Inside an optical encoder, this body holds the bearings and the light detector in line. Measure from the plane on which the detector board lies. A glass disc turns 2.2 mm behind it, with its track at a radius of 19.5 mm. Ahead of it sit two 15 x 24 x 5 ball bearings with a spring washer of 2 mm between them. The 0.8 mm board is held by two M2 screws at a radius of 27 mm, 34 degrees either side of the bottom, and its header's six solder tails, in a row at 1.27 mm pitch, stick out 0.7 mm underneath at a radius of 26.5, 17.5 degrees to the right of the bottom as seen from behind. A plastic dust ring of 63.3 mm bore laps the rim by 1.6 mm and takes three M2.5 screws at a radius of 27, evenly spaced with one at the top. A thin mounting leaf lies 13.7 mm ahead, with M3 screws 27 mm left and right and a 34 mm hole. Near 97 C; 6,000 a year.

The detector must stay square to the disc, so board face, rim and bearing seat are turned in one chucking on an A380 die casting. That does not centre the board on the bearings: it is shifted in the play of its 2.2 mm screw holes until the signals from the turning disc are right, and only then screwed down. The metal body also keeps its shape at 97 C.

The seat is 24.02 mm wide and 12 mm deep, for two bearings and the washer. It ends at a 21.5 mm lip that stops the front bearing. The hub round it is 30 mm outside, a 3 mm wall, and ends opposite the leaf's hole, so the leaf cannot rub on it.

A plate 4 mm thick carries the board, and a skirt at its edge stiffens it. The rim is turned to 63 mm, which leaves the dust ring 0.3 mm of play. Two bosses run forward to 13.7 mm for the leaf's M3 screws. A pocket of 8 mm, 1.5 deep, keeps the header's solder tails off the metal.

The model, in OpenSCAD:

```openscad
// Encoder housing.

$fn = 96;
eps = 0.01;

SEAT_PLAY = 0.02;  // bearing seats, H7
LEAD = 0.5;  // lead-in chamfers
STOCK = 0.5;  // on the machined faces of die castings
PITCH = 0.5;  // M3
FRAME_AT = 20;
FRAME_L = 154;
FRAME_END_AT = FRAME_AT + FRAME_L;
SMALL_BEARING = [15, 24, 5, 17.9];  // 6802
SMALL_WAVE = [23.6, 19.6, 0.3, 2];
REAR_T = 5;
REGISTER_H = 4;
REAR_FACE_AT = FRAME_END_AT + REAR_T;
MOUNT_AT = REAR_FACE_AT + REGISTER_H;
LEAF_T = 0.3;
HOUSING_AT = 197;
HOUSING_D = 63;
HOUSING_T = 4;
HOUSING_SKIRT = 9.5;
HOUSING_WALL = 2.5;
HOUSING_L = HOUSING_AT - MOUNT_AT - LEAF_T;
HOUSING_HUB_D = 30;
HOUSING_LIP_D = 21.5;
HOUSING_BOSS_D = 7;
HOUSING_SCREW_R = 27;
LEAF_THREAD = 6.5;
HOLDER_LAP = 1.6;
SENSOR_SCREW_ANGLE = 34;
HEADER_R = 26.5;
HEADER_ANGLE = 17.5;
HEADER_POCKET = [8, 1.5];  // diameter, depth

function polar(r, angle) = [r * cos(angle), r * sin(angle)];

function circle_of(d, count, start) = [for (k = [0 : count - 1]) polar(d / 2, start + 360 * k / count)];

function lean(length, angle) = length * tan(angle);

LEAF_HOLES = circle_of(2 * HOUSING_SCREW_R, 2, 0);
HOLDER_HOLES = circle_of(2 * HOUSING_SCREW_R, 3, 90);
SENSOR_HOLES = [for (side = [-1, 1]) polar(HOUSING_SCREW_R, 270 + side * SENSOR_SCREW_ANGLE)];

// The arc of radius r that rounds corner b between its neighbours a and c.
function rounded(a, b, c, r, steps = 16) =
    let (
        u = (a - b) / norm(a - b),
        v = (c - b) / norm(c - b),
        half = acos(u * v) / 2,
        centre = b + (u + v) / norm(u + v) * r / sin(half),
        from = b + u * r / tan(half) - centre,
        to = b + v * r / tan(half) - centre,
        start = atan2(from[1], from[0]),
        sweep = (atan2(to[1], to[0]) - start + 540) % 360 - 180
    )
    [for (i = [0 : steps]) centre + polar(r, start + sweep * i / steps)];

// Depth of the full tap drill under a blind thread.
function drill_depth(thread) = thread + 1.5 * PITCH + 0.1;

// A blind tapped hole that goes down from z = 0.
module tapped(d, thread) {
    core = (d - PITCH) / 2;
    deep = drill_depth(thread);
    rotate_extrude()
        polygon([[0, eps], [d / 2, eps], [d / 2, -thread], [core, -thread], [core, -deep], [0, -deep - lean(core, 31)]]);
}

HOUSING_SEAT_R = (SMALL_BEARING[1] + SEAT_PLAY) / 2;
HOUSING_SEAT_L = 2 * SMALL_BEARING[2] + SMALL_WAVE[3];

// z = 0 is the face that carries the detector board; hub, skirt and bosses point forward.
module encoder_housing_casting() {
    rim = HOUSING_D / 2 + STOCK;
    hub = HOUSING_HUB_D / 2;
    bore = SMALL_BEARING[1] / 2 - STOCK;
    skirt_end = [rim - HOUSING_WALL, -HOUSING_SKIRT];
    skirt_root = [rim - HOUSING_WALL - 0.4, -HOUSING_T];
    hub_root = [hub + 0.5, -HOUSING_T];
    hub_end = [hub, -HOUSING_L];

    rotate_extrude($fn = 192)
        polygon([
            [bore, STOCK],
            [rim, STOCK],
            [rim - 0.3, -HOUSING_SKIRT],
            skirt_end,
            each rounded(skirt_end, skirt_root, hub_root, 0.8),
            each rounded(skirt_root, hub_root, hub_end, 1.5),
            hub_end,
            [HOUSING_LIP_D / 2 - STOCK - 0.2, -HOUSING_L],
            [HOUSING_LIP_D / 2 - STOCK, STOCK - HOUSING_SEAT_L],
            [bore - 0.5, STOCK - HOUSING_SEAT_L]
        ]);

    boss_r = HOUSING_BOSS_D / 2 + 0.6;
    boss_l = HOUSING_L + 1 - HOUSING_T;
    for (p = LEAF_HOLES)
        translate([p[0], p[1], -HOUSING_L])
            cylinder(h = boss_l, r1 = boss_r - lean(boss_l, 4), r2 = boss_r);
}

HOUSING_RIM = [
    [HOUSING_D / 2 + 2, -HOLDER_LAP - 0.4],
    [HOUSING_D / 2, -HOLDER_LAP - 0.4],
    [HOUSING_D / 2, -LEAD],
    [HOUSING_D / 2 - LEAD, 0]
];
HOUSING_BORE = [
    [HOUSING_SEAT_R + 0.3, 0],
    [HOUSING_SEAT_R, -0.3],
    [HOUSING_SEAT_R, -HOUSING_SEAT_L],
    [HOUSING_LIP_D / 2, -HOUSING_SEAT_L],
    [HOUSING_LIP_D / 2, -HOUSING_L - 1]
];
HEADER_CENTRE = polar(HEADER_R, 270 + HEADER_ANGLE);

module through_holes(points, d) {
    for (p = points)
        translate([p[0], p[1], -HOUSING_L - 1])
            cylinder(h = HOUSING_L + 2, d = d);
}

module housing() {
    difference() {
        intersection() {
            encoder_housing_casting();
            rotate_extrude($fn = 192)
                polygon(concat(HOUSING_RIM, HOUSING_BORE, [[HOUSING_D / 2 + 2, -HOUSING_L - 1]]));
        }
        through_holes(HOLDER_HOLES, 2.5);
        through_holes(SENSOR_HOLES, 2);
        translate([HEADER_CENTRE[0], HEADER_CENTRE[1], -HEADER_POCKET[1]])
            cylinder(h = HEADER_POCKET[1] + 1, d = HEADER_POCKET[0]);
        for (p = LEAF_HOLES)
            translate([p[0], p[1], -HOUSING_L])
                rotate([180, 0, 0])
                    tapped(3, LEAF_THREAD);
    }
}

housing();
```
